A small circuit board keeps a robot's encoders alive while the power is off. Its cell is changed every few years, with the board still plugged in, so the board hangs on a removable lid.

Requirements, from the lid's centre:
- Cover a window 74 wide and 44 high in a 4 mm steel panel.
- Two M5 screws at (0, ±32) pass through lid and panel into the casting behind.
- Carry the board, 72 × 42, on four press-in M3 standoffs, 4.2 across, at (±31, ±16).
- Stay between two socket flanges, whose edges lie 44.2 to the left and 43.6 to the right, and within 42 above centre.
- Loads are only handling and the odd knock. Workshop dust and weld spatter reach the outside.
- Motor wires at 200 V run behind the lid, so it must be earthed. The casting is.
- 800 pieces a year.

The lid is a flat plate with six holes, so it is laser cut from mild steel sheet, tumbled and powder coated. The four standoff holes are finished after coating, because a press fit needs a truer bore than the laser leaves, and one free of powder. The coat is masked in a 10 mm circle under each M5 screw head, so that the screws earth the lid to the casting.

At 84 mm wide it overlaps the window by 5 mm on each side and still clears the nearer socket flange by 1.6 mm. It is 78 mm high, which leaves 4.25 mm of sheet outside the M5 holes and stays 3 mm under the height limit. The corners have a 5 mm radius, since hands hold it during a cell change.

A thickness of 2.5 mm is enough: the panel backs the rim all round, and the sheet holds the standoffs. Two screws free the lid with everything on it.

The part in FreeCAD (millimetres):

```python
"""Battery lid. Its centre is at x = 6, y = 0. z = 0 is the back of the panel, so the lid lies from z = 4 to 6.5, with its outside up."""

import FreeCAD as App
import Part
from FreeCAD import Vector

CLEARANCE = {3: 3.4, 4: 4.5, 5: 5.5, 6: 6.6, 8: 9, 10: 11, 12: 13.5, 16: 17.5}


def grid(xs, ys, zs):
    return [Vector(x, y, z) for x in xs for y in ys for z in zs]


def drilled(points, d, depth):
    """Cutters for like holes, upward from the points."""
    return [Part.makeCylinder(d / 2, depth, point) for point in points]


SHEET = 2.5
PANEL_HIGH = 78
BOARD_AT = Vector(6, 0, 0)
PANEL = 4
LID_POINTS = grid([BOARD_AT.x], (-32, 32), [PANEL])
BATTERY_LID = 84
BOARD_HOLES = grid((-31, 31), (-16, 16), [PANEL])
BATTERY_LID_SCREWS = drilled(LID_POINTS, CLEARANCE[5], SHEET)
LID_POST_HOLES = drilled([BOARD_AT + p for p in BOARD_HOLES], 4.2, SHEET)

lid = Part.makeBox(BATTERY_LID, PANEL_HIGH, SHEET, BOARD_AT + Vector(-BATTERY_LID / 2, -PANEL_HIGH / 2, PANEL))
upright = [e for e in lid.Edges if e.BoundBox.ZLength > SHEET / 2]
lid = lid.makeFillet(5, upright)
lid = lid.cut(BATTERY_LID_SCREWS + LID_POST_HOLES)

result = lid
Part.show(result)
```
